- This beam carries one rail of a cutting machine's moving bridge.
- Ends: two posts, 100 mm wide, stand 4050 mm apart and close the beam's ends.
- Top: a rail pad 90 mm wide and 15 mm thick lies on it, 850 mm above the floor. The rail runs 17 mm inward of the beam's middle.
- Below: four uprights, 100 mm square, stand 440 and 1315 mm either side of mid-length.
- Sides: 3 mm skins reach 731 mm high and must overlap the beam; the outer one also laps the posts.
- Lifting: M12 eye bolts screw into the pad 1965 mm either side of mid-length, 12 mm inward of the middle. Their shanks come out below the pad.
- Load: half the bridge, with carriage and cabinet, (450 / 2 + 95) kg x 9.81 = 3.1 kN by estimate, anywhere along the rail.
- The finished frame goes through a stress-relief furnace.
- Make 120 a year.

Sag between the uprights would show in the cut, so stiffness sets the section. I saw S235 box tube, 100 x 140 x 10 mm, to 4050 mm and weld it between the posts.

With the 140 mm side upright, I is about 10.6 x 10⁶ mm⁴, rounded corners included. The widest pitch of the uprights is 880 mm. Taken as a simple span with the whole load in its middle, it sags 3140 x 880³ / (48 x 210,000 x 10.6 x 10⁶) = 0.02 mm.

The 100 mm width matches the posts, so the outer skin lies flat on both.

Two 14 mm holes in the top wall, 60 mm from the ends, let the eye bolts' shanks run on below the pad. Without them the bolts would bottom before their collars seat.

The posts close the tube, so an 8 mm vent in the underside, at mid-length, lets hot air out in the furnace. The beam is painted with the frame.

The part in CadQuery (millimetres):

```python
"""Side beam."""

import cadquery as cq

FRAME_L, SIDE_X = 4330, 1282
POST_W = 100
POST_D = 140
POST_T = 10
PAD_EYE_X, PAD_EYE_YS, EYE_WAY = 1270, (200, FRAME_L - 200), 14  # M12 for eye bolts DIN 580, whose shanks go on into the beam


def box_tube(w, h, wall, length):
    outer = cq.Workplane("XY").box(w, length, h).edges("|Y").fillet(1.5 * wall)
    inner = cq.Workplane("XY").box(w - 2 * wall, length, h - 2 * wall).edges("|Y").fillet(0.5 * wall)
    return outer.cut(inner)


EYE_WAYS = [(PAD_EYE_X - SIDE_X, y - FRAME_L / 2) for y in PAD_EYE_YS]

part = box_tube(POST_W, POST_D, POST_T, FRAME_L - 2 * POST_D)

# vent
part = part.cut(cq.Workplane("XY", origin=(0, 0, -POST_D / 2)).circle(8 / 2).extrude(POST_T))

part = part.cut(
    cq.Workplane("XY", origin=(0, 0, POST_D / 2))
    .pushPoints(EYE_WAYS)
    .circle(EYE_WAY / 2)
    .extrude(-POST_T)
)

result = part
```
